The rear half of a delivery robot's trunk cover. Heights are from the floor, depths from the seam plane, x from the middle.

- It reaches from 228 mm to the back shell at 792 mm, and meets the front half at the seam plane.
- Agreed outer surface, a superellipse at each height, its half width drawn in by 3° as it runs rearward from the seam:
  - height 228 / 290 / 360 / 440 / 545 / 690 / 800
  - half width 187 / 192 / 195 / 193 / 182 / 157 / 139
  - depth 144 / 148 / 150 / 150 / 147 / 137 / 124
  - exponent 3.2 / 3.2 / 3.1 / 3.0 / 2.8 / 2.6 / 2.4
- M4 screws about 22 mm behind the seam on each side, at 256, 450 and 724 mm. Those at 256 and 724 mm hold the shell to blocks on the frame, which both halves share; those at 450 mm hold only a side trim, in threaded bosses glued inside the shell.
- Service opening 220 × 240 mm, centred at 410 mm; its hatch has M4 screws at x = ±85, heights 277 and 543 mm, which enter like bosses.
- In the middle: two 16 mm ultrasonic transducers, 24 mm apart, at 590 mm; a 10 mm receiver at 252 mm.
- Knocks and daily disinfectant, no tray load.
- 150 a year.

This is a large, shallow shell that carries little but itself and its hatch. At 150 a year, an injection mould more than half a metre tall is hard to justify, so I vacuum-form it from ABS, trim it and paint it. The wall is 2.5 mm.

The pull is straight back from the seam. The agreed sides close in by 3° as they run rearward, which lets the shell leave its tool. The seam edge is trimmed 0.5 mm short of the seam plane, which leaves half the joint's width for a seal, and the top ends at 791 mm, 1 mm under the back shell.

The service opening has 20 mm corners, so that no sharp notch starts a crack. The hatch screws lie 13 mm above and below it, in sound wall. Screw holes are 4.5 mm for M4, which gives a formed part some float. The sensor holes are only 0.2 to 0.25 mm over size and are drilled square to the surface, so each sensor faces straight out.

The model, in build123d:

```python
"""Barrel rear."""

import functools
import math
from build123d import *

DRAFT = 3  # of all vacuum-formed shells
RIPPLE = 0.06  # what sits on the free face of a formed sheet stands on its high spots
SIDES = (1, -1)  # the robot's left, then its right
CLEAR = {3: 3.4, 4: 4.5, 5: 5.5, 6: 6.6, 8: 9}
SPINE_Y = 40  # plane of the seam, the mast, the arms and the head
BODY = [(185, 183, -213, 180, 3.2), (228, 187, -215, 184, 3.2), (290, 192, -215, 188, 3.2), (360, 195, -211, 190, 3.1), (440, 193, -200, 190, 3.0),
        (545, 182, -179, 187, 2.8), (690, 157, -129, 177, 2.6), (800, 139, -75, 164, 2.4), (900, 113, -48, 146, 2.3), (965, 92, -36, 129, 2.2),
        (995, 80, -29, 117, 2.1), (1012, 68, -20, 104, 2.1), (1034, 44, 0, 82, 2.1)]
WALL = 2.5
BARREL_Z = (228, 791)
CHEST_Z = (792, 1012)
SEAM_GAP = 0.5
SONAR_PITCH = 24
SONAR_D = 16
REAR_SONAR_Z, RECEIVER_Z, RECEIVER_D = 590, 252, 10
HATCH_WINDOW = (220, 240)
HATCH_Z = 410
HATCH_SCREWS = (170, 266)
SEAM_SCREW_Y = 22
LOWER_SCREW_Z = 256
TRIM_SCREW_Z = 450
BARREL_SCREW_Z = 724


def tan(degrees):
    return math.tan(math.radians(degrees))


def at(origin, z=(0, 0, 1), x=None):
    """A place: the piece's origin, and where its z and x axes point."""
    return Plane(origin=Vector(origin), x_dir=x, z_dir=z).location


def grid(dx, dy, cx=0, cy=0):
    return [(cx + sx * dx / 2, cy + sy * dy / 2) for sx in SIDES for sy in SIDES]


def drill(d, places, depth, above=3):
    """A hole at each place, down its -z."""
    with Locations(*[p * Pos(0, 0, (above - depth) / 2) for p in places]):
        Cylinder(d / 2, depth + above, mode=Mode.SUBTRACT)


def block(xs, ys, zs, mode=Mode.ADD):
    with Locations((sum(xs) / 2, sum(ys) / 2, sum(zs) / 2)):
        Box(*(abs(b - a) for a, b in (xs, ys, zs)), mode=mode)


def body_row(z):
    """Half width, front, rear and fullness at a height, on a smooth curve through the rows."""
    k = max([0] + [i for i in range(len(BODY) - 1) if BODY[i][0] <= z])
    slope = lambda i: [(v - u) / (BODY[min(i + 1, len(BODY) - 1)][0] - BODY[max(i - 1, 0)][0]) for u, v in zip(BODY[max(i - 1, 0)], BODY[min(i + 1, len(BODY) - 1)])]
    h = BODY[k + 1][0] - BODY[k][0]
    t = (z - BODY[k][0]) / h
    return [(1 + 2 * t) * (1 - t) ** 2 * a + t * (1 - t) ** 2 * h * p + t * t * (3 - 2 * t) * b + t * t * (t - 1) * h * q
            for a, b, p, q in zip(BODY[k], BODY[k + 1], slope(k), slope(k + 1))][1:]


def skin(z, turn, rear):
    """A point of the front or rear half: turn runs from 0 at the left seam to 180 at the right one, and on past both."""
    half, front, back, full = body_row(z)
    deep, c, s = (back if rear else front) - SPINE_Y, math.cos(math.radians(turn)), math.sin(math.radians(turn))
    r = (abs(c) ** full + max(s, 0) ** full) ** (-1 / full)
    return Vector((half - abs(deep) * tan(DRAFT) * s * r) * c * r, SPINE_Y + deep * s * r, z)


def skin_normal(z, turn, rear):
    along, up = skin(z, turn + 0.05, rear) - skin(z, turn - 0.05, rear), skin(z + 0.5, turn, rear) - skin(z - 0.5, turn, rear)
    return along.cross(up).normalized() * (1 if rear else -1)


def under_skin(z, turn, rear, depth):
    n = skin_normal(z, turn, rear)
    return skin(z, turn, rear) - Vector(n.X, n.Y, 0) * (depth / (n.X ** 2 + n.Y ** 2))


def turn_at(z, rear, x=None, y=None):
    low, high = 0, 180 if y is None else 90
    for _ in range(30):
        turn = (low + high) / 2
        p = skin(z, turn, rear)
        low, high = (turn, high) if (p.X > x if y is None else abs(p.Y - SPINE_Y) < abs(y - SPINE_Y)) else (low, turn)
    return turn


def on_skin(z, x=None, y=None, rear=False, side=1, lift=0):
    """A place on the body, at x across its front or rear, or at y along one side; z points outward, x is level."""
    rear = rear if y is None else y > SPINE_Y
    turn = turn_at(z, rear, x, y)
    turn = turn if side > 0 else 180 - turn
    n = skin_normal(z, turn, rear)
    return at(skin(z, turn, rear) + n * lift, n, Vector(0, 0, 1).cross(n))


def heights(z0, z1):
    count = 16 if z1 > CHEST_Z[1] else max(round((z1 - z0) / 30), 3)
    return [z0 + (z1 - z0) * k / count for k in range(count + 1)]


@functools.cache
def body_half(rear, z0, z1, depth=0):
    """What lies within the front or rear skin, less depth; it runs on past the seam."""
    sections = []
    for z in heights(z0, z1):
        points = [under_skin(z, turn, rear, depth) for turn in range(-12, 193, 6)]
        sections.append(Wire([Edge.make_spline(points, parameters=list(range(len(points)))), Edge.make_line(points[-1], points[0])]))
    return Solid.make_loft(sections)


def rear_is_tighter(z):
    _, front, back, _ = body_row(z)
    return back - SPINE_Y < SPINE_Y - front


def span(zs):
    """The heights between which a body shell's tool runs."""
    return zs[0] - 40, min(zs[1] + 40, BODY[-1][0])


def body_shell(rear, zs):
    with BuildPart() as shell:
        add(body_half(rear, *span(zs)))
        way = 1 if rear else -1
        block((-250, 250), (SPINE_Y + way * SEAM_GAP, SPINE_Y + way * 300), zs, Mode.INTERSECT)
        add(body_half(rear, *span(zs), WALL), mode=Mode.SUBTRACT)
    return shell.part


def pair(place):
    """The two transducers of an ultrasonic sensor."""
    return [place * Pos(s * SONAR_PITCH / 2, 0, 0) for s in SIDES]


def seam_axis(z, rear, side=1):
    """Where a seam screw enters its block. The block is alike on both sides of the seam."""
    like = rear_is_tighter(z)
    plane = Plane(on_skin(z, y=SPINE_Y + (SEAM_SCREW_Y if like else -SEAM_SCREW_Y)))
    flip = lambda v: Vector(side * v.X, v.Y * (1 if rear == like else -1), v.Z)
    return at(flip(plane.origin - Vector(0, SPINE_Y, 0) - plane.z_dir * WALL) + Vector(0, SPINE_Y, 0), flip(plane.z_dir))


def seam_seat(z, rear, side=1, lift=0):
    """Where that screw's head bears on the shell."""
    axis = Plane(seam_axis(z, rear, side))
    near = axis.origin + axis.z_dir * WALL
    true = Plane(on_skin(near.Z, y=near.Y, side=side))
    return at(near + axis.z_dir * ((true.origin - near).dot(true.z_dir) + lift + RIPPLE), axis.z_dir)


def lower_seats(rear, lift=0, sides=SIDES):
    return [seam_seat(LOWER_SCREW_Z, rear, s, lift) for s in sides]


def waist_seats(rear, zs):
    return [seam_seat(z, rear, s) for s in SIDES for z in zs]


REAR_SONAR, RECEIVER = on_skin(REAR_SONAR_Z, 0, rear=True), on_skin(RECEIVER_Z, 0, rear=True)
TRIM_BOSSES = [on_skin(TRIM_SCREW_Z, y=SPINE_Y - k * SEAM_SCREW_Y, side=s) for k in SIDES for s in SIDES]  # two in the front half, then two in the rear one
HATCH_BOSSES = [on_skin(z, x, rear=True) for x, z in grid(*HATCH_SCREWS, 0, HATCH_Z)]


def upright_window(w, h, r, z):
    with BuildSketch(Plane.XZ) as sketch:
        with Locations((0, z)):
            RectangleRounded(w, h, r)
    return sketch.sketch


def hatch_window():
    return upright_window(*HATCH_WINDOW, 20, HATCH_Z)


def barrel_rear_holes():
    return [(SONAR_D + 0.25, pair(REAR_SONAR)), (RECEIVER_D + 0.2, [RECEIVER]), (CLEAR[4], lower_seats(True) + waist_seats(True, [BARREL_SCREW_Z]) + HATCH_BOSSES + TRIM_BOSSES[2:])]


def drill_shell(holes):
    for d, places in holes:
        drill(d, places, 6)


with BuildPart() as shell:
    add(body_shell(True, BARREL_Z))
    extrude(hatch_window(), 300, dir=(0, 1, 0), mode=Mode.SUBTRACT)
    drill_shell(barrel_rear_holes())

result = shell.part
```
